Please design the piece that joins a robot's upper-arm tube to its shoulder housing. Take the seam plane between them as zero, positive toward the tube.

Housing side: a Ø138 port whose floor is at −14 mm, Ø150 outside. Its rim ends at −1.2; from there to −13.2 it is turned down to Ø147, for a rubber band that covers the screws. Eight evenly spaced M4 × 10 countersunk screws enter radially through its 4.5 mm wall, at −7.2. A Ø3 pin at −3.7, midway between two screws, must fix the angle; the port has a slot for it.

Tube side: Ø110 outside, Ø102 inside, bonded, starting at +24. A Ø3 locating pin passes its wall at +36.5, on the side opposite to the first pin.

The seam takes 330 N m of bending and must keep out splashed cleaner. Cables pass through the middle. One per arm, 20 arms a year.

It is turned from thick 6061-T6 tube, so the port fit and the tube fit share one axis.

The spigot has 0.04 mm of play in the port and stands on its floor. Near its end lies a groove 1.2 mm deep for a 1.5 mm O-ring, which is squeezed by a fifth. The screw threads lie outside that ring and are blind, so no leak can pass through them. At 330 N m the most loaded screw carries 4 × 330,000 / (8 × 138) = 1.2 kN. The spigot's 11 mm wall gives its thread enough depth.

Outside, a cone runs from Ø150 to Ø111. Inside, another narrows from Ø116 to Ø94.7, so the bore has no sharp step.

The sleeve is Ø101.7, which leaves 0.15 mm of glue all round, and laps the tube by 25 mm. Its 3.5 mm wall sees 330,000 / 25,600 = 13 MPa. The pin holes are reamed in a jig; the piece is then anodised.

The model, in FreeCAD:

```python
"""Shoulder flare."""

import FreeCAD as App
import Part
from FreeCAD import Vector

SEAM_GAP = 1.2
BAND_WALL = 1.5
LEAD_IN = 0.5
SLIP = 0.04
BOND = 0.1
GROOVE_WIDTH = 2
GROOVE_DEPTH = 1.2
GROOVE_LAND = 1.2
HEAD_SINK = 0.3  # countersunk heads lie this far under a curved face
CLOCK_PIN = (3, 8)
CLOCK_DROP = 2.5

# The large seam: a spigot in a port, and a ring of screws under a band
barrel = 150
band = 12
port_wall = 4.5
spigot_length = 14
spigot_wall = 11
link_screw = (4, 10)
count = 8
spigot = barrel - 2 * (BAND_WALL + port_wall)
screw_z = -SEAM_GAP - band / 2

UPPER_TUBE = 110
UPPER_TUBE_WALL = 4
FLARE = 24
LAP = 25
SLEEVE_WALL = 3.5
CROSS_PIN_ANGLE = 180  # where round the tube a pin clocks its end flanges
PITCH = {3: 0.5, 4: 0.7, 5: 0.8, 6: 1, 8: 1.25, 10: 1.5, 20: 1.5}
TAP_DRILL = {3: 2.5, 4: 3.3, 5: 4.2, 6: 5, 8: 6.8, 10: 8.5, 20: 18.5}


def round_piece(*corners):
    """A round piece about z, from corners (diameter, z) of half its section; a third number chamfers that corner."""
    points = [Vector(c[0] / 2, 0, c[1]) for c in corners]
    outline = []
    for i, corner in enumerate(corners):
        p = points[i]
        if len(corner) == 3:
            for q in (points[i - 1], points[(i + 1) % len(points)]):
                outline.append(p + (q - p).normalize() * corner[2])
        else:
            outline.append(p)
    face = Part.Face(Part.makePolygon(outline + outline[:1]))
    solid = face.revolve(Vector(0, 0, 0), Vector(0, 0, 1), 360)
    if solid.Volume < 0:
        solid.reverse()
    return solid


def radial(radius, z, angle):
    """A place on a round face, whose z points out of the material."""
    turn = App.Placement(Vector(0, 0, 0), App.Rotation(Vector(0, 0, 1), angle))
    return turn * App.Placement(Vector(radius, 0, z), App.Rotation(Vector(0, 1, 0), 90))


def bore_out(shape, places, *corners):
    """Cuts a hole of that half section at each place, whose z points out of the material."""
    hole = round_piece((0, corners[0][1]), *corners)
    return shape.cut([hole.transformed(place.toMatrix()) for place in places])


def drill(shape, places, d, depth, above=0.0):
    return bore_out(shape, places, (d, above), (d, -depth), (0, -depth))


def blind_hole(shape, places, d, depth, above=0.0):
    return bore_out(shape, places, (d, above), (d, -depth), (0, -depth - 0.3 * d))


def tap(shape, places, size, depth, above=0.0):
    """A blind thread, drilled three pitches deeper."""
    core, drilled = TAP_DRILL[size], depth + 3 * PITCH[size]
    return bore_out(shape, places, (size, above), (size, -depth), (core, -depth), (core, -drilled), (0, -drilled - 0.3 * core))


def spigot_corners():
    """The outside of a spigot, from its end to the seam, with the O-ring's groove."""
    d, end = spigot - SLIP, -spigot_length
    root, groove = spigot - 2 * GROOVE_DEPTH, end + GROOVE_LAND
    return [(spigot - 2 * spigot_wall, end), (d, end, LEAD_IN), (d, groove), (root, groove), (root, groove + GROOVE_WIDTH), (d, groove + GROOVE_WIDTH)]


def drill_spigot(shape):
    """The holes are blind, so that none passes the O-ring by."""
    size, length = link_screw
    screws = [radial(spigot / 2, screw_z, (k + 0.5) * 360 / count) for k in range(count)]
    shape = tap(shape, screws, size, length + HEAD_SINK - port_wall + 2 * PITCH[size], above=1)
    # The pin that clocks the spigot in its port
    pin = radial(spigot / 2 + port_wall - 1, -SEAM_GAP - CLOCK_DROP, 0)
    return blind_hole(shape, [pin], CLOCK_PIN[0], CLOCK_PIN[1] + 1)


tube = UPPER_TUBE
wall = UPPER_TUBE_WALL
height = FLARE

sleeve, land = tube - 2 * wall - 3 * BOND, min(2, height - 2)
bore, inner = sleeve - 2 * SLEEVE_WALL, spigot - 2 * spigot_wall
step = [(bore, height - 4), (inner, -3)]
part = round_piece(*spigot_corners(), (spigot - SLIP, -SEAM_GAP + 0.2), (barrel, -SEAM_GAP + 0.2), (barrel, land), (tube + 1, height), (sleeve, height),
                   (sleeve, height + LAP, 1), (bore, height + LAP), *step)
part = drill_spigot(part)
# Both holes of a tube are drilled in one jig, which sets the axes at its ends parallel.
part = drill(part, [radial(tube / 2 - HEAD_SINK, height + LAP / 2, CROSS_PIN_ANGLE)], *CLOCK_PIN)

result = part
Part.show(result)
```
